Between a motor's housing and the connector block on top of it we need a static seal, IP65 against coolant and oil mist, at up to about 100 °C.

Measure from the block's centre. The housing offers a flat 52 mm wide. The block is 48 mm square; its open base has a rim about 2.7 mm wide along the sides, and the room inside is 42.6 mm across, with its corners cut off by 7.5 mm. Four M3 screws on a 41 mm square pull the block down onto steel sleeves, 5 mm outside and 1.6 mm high, which set the gap. Wires pass through the middle. Annual need: 10,000.

The sleeves fix the gap at 1.6 mm, so a 2 mm sheet is squeezed by 20 percent however hard the screws are tightened. Nitrile suits oil and coolant. 100 °C is about its limit, so the first heat run must confirm it.

A flat shape like this is cut from sheet with a steel-rule die, which costs little at this number.

The outside is 50 mm square, 1 mm beyond the block all round, so the rim stays on rubber if the gasket shifts. The 42 mm window reaches 0.3 mm inside the rim for the same reason. Its corners are cut off by 7.5 mm like the room's, which keeps the screws outside the seal. The four 5 mm holes fit round the sleeves and locate the gasket, with about 2 mm of rubber left on either side of each.

CAD program (build123d, mm):

```python
"""Block gasket."""

from build123d import *

BLOCK_SCREW_PITCH = 41
BLOCK_GASKET_W = 50
BLOCK_GASKET_T = 2
SLEEVE_D = 5


def corners(pitch):
    return [(sx * pitch / 2, sy * pitch / 2) for sx, sy in ((1, 1), (-1, 1), (-1, -1), (1, -1))]


def octagon(width, cut):
    """A square with its corners cut off and rounded."""
    with BuildSketch() as shape:
        Rectangle(width, width)
        chamfer(shape.vertices(), cut)
        fillet(shape.vertices(), 2)
    return shape.sketch


BLOCK_GASKET_R = 3
GASKET_WINDOW = (42, 7.5)

with BuildPart() as gasket:
    with BuildSketch():
        RectangleRounded(BLOCK_GASKET_W, BLOCK_GASKET_W, BLOCK_GASKET_R)
        add(octagon(*GASKET_WINDOW), mode=Mode.SUBTRACT)
        with Locations(*corners(BLOCK_SCREW_PITCH)):
            Circle(SLEEVE_D / 2, mode=Mode.SUBTRACT)
    extrude(amount=BLOCK_GASKET_T)

result = gasket.part
```
